Three units in the flooded nose of a survey vehicle need one support from the bulkhead behind them. Take the bulkhead's face as x = 0, the hull's axis as zero height, and y to port.

The bulkhead offers four M4 threads at y ±13, heights 36 and 48. A release magnet hangs below height 15 on one M4 screw at x 47; the roof of its sleeve, 3 thick, lies between. That sleeve has two lips 44.6 apart, which must keep it from turning. An altimeter hangs from height 15 at x 94, on two M4 screws 22 apart; you may turn it about its axis. The sonar's back stands at x 122, height -6, with M4 threads at y ±14.

Leads leave the magnet upward at y 13 and the altimeter at its centre. Both end in moulded plugs that can't be removed.

Worst load: 160 N downward at the magnet, when its weight is pulled off by hand. The fairing leaves a radius of 60 at x 122. Salt water; 12 a year.

The three faces to be served are upright, level and upright again, so a single strip bent to a Z reaches them all. It is 5052-H32 sheet, 4 mm thick, which bends at an inside radius of 5 and resists sea water; it is anodised after bending.

The width of 44 fits between the sleeve's lips with 0.3 each side. The hand pull gives 160 × 47 = 7,500 N·mm at the bulkhead. Across the lower pair of screw holes 35 mm of width is left, so the stress is at most 7,500 / 93 = 81 MPa, well below the sheet's yield.

Since the plugs stay on, each lead slides in from an edge: a 10 mm slot for the magnet and a 6 mm slot for the altimeter. The altimeter is turned 45°, so its slot runs out between its two screws and not through one.

Outline, holes and slots are all cut in the flat.

The model, in build123d:

```python
"""Nose bracket."""

from build123d import *

CLEAR = {3: 3.4, 4: 4.5, 5: 5.5, 10: 10.5}


def facing(x, spots, way):
    """Places at (y, z) on a face across X. Their z points forward (way 1) or aft (-1)."""
    return [Pos(x, y, z) * Rot(0, 90 * way, 0) for y, z in spots]


BRACKET_T = 4
BRACKET_W = 44
BRACKET_BEND = 5
BRACKET_TOP, SHELF_Z, BRACKET_REACH, BRACKET_BOTTOM = 56, 15, 122, -22
BRACKET_FEET = [(y, z) for y in (-13, 13) for z in (36, 48)]
WEIGHT_AT = 47
MAGNET_LEAD_Y = 13
ALTIMETER_AT = 94
ALTIMETER_SCREW_Y = 11
ALTIMETER_TURN = 45
ALTIMETER_SCREWS = [Pos(ALTIMETER_AT, 0) * Rot(0, 0, ALTIMETER_TURN) * Pos(0, y) for y in (-ALTIMETER_SCREW_Y, ALTIMETER_SCREW_Y)]
LEAD_SLOTS = [(WEIGHT_AT, MAGNET_LEAD_Y, 90, 10), (ALTIMETER_AT, 0, 180 + ALTIMETER_TURN, 6)]
SONAR_Z = -6
SONAR_SCREW_Y = 14


def drilled(places, d, depth):
    with Locations(*places):
        Hole(d / 2, depth)


def both(size):
    return -size / 2, size / 2


def lead_slots():
    with BuildSketch() as slots:
        for x, y, angle, width in LEAD_SLOTS:
            with Locations(Pos(x, y) * Rot(0, 0, angle)):
                SlotCenterPoint((BRACKET_W / 2, 0), (BRACKET_W, 0), width)
    return slots.sketch


front, shelf_top = BRACKET_REACH - BRACKET_T, SHELF_Z + BRACKET_T
with BuildPart() as bracket:
    with BuildSketch(Plane.XZ) as side:
        Polygon((0, BRACKET_TOP), (0, SHELF_Z), (front, SHELF_Z), (front, BRACKET_BOTTOM), (BRACKET_REACH, BRACKET_BOTTOM),
                (BRACKET_REACH, shelf_top), (BRACKET_T, shelf_top), (BRACKET_T, BRACKET_TOP), align=None)
        for corners, r in ((((0, SHELF_Z), (BRACKET_REACH, shelf_top)), BRACKET_BEND + BRACKET_T),
                           (((BRACKET_T, shelf_top), (front, SHELF_Z)), BRACKET_BEND)):
            fillet([side.vertices().sort_by_distance((x, z, 0))[0] for x, z in corners], r)
    extrude(amount=BRACKET_W / 2, both=True)
    drilled(facing(0, BRACKET_FEET, 1) + facing(front, [(y, SONAR_Z) for y in both(2 * SONAR_SCREW_Y)], 1), CLEAR[4], BRACKET_T + 1)
    drilled([Pos(0, 0, SHELF_Z) * place for place in (Pos(WEIGHT_AT, 0), *ALTIMETER_SCREWS)], CLEAR[4], BRACKET_T + 1)
    extrude(Pos(0, 0, SHELF_Z) * lead_slots(), BRACKET_T, dir=(0, 0, 1), mode=Mode.SUBTRACT)

result = bracket.part
```
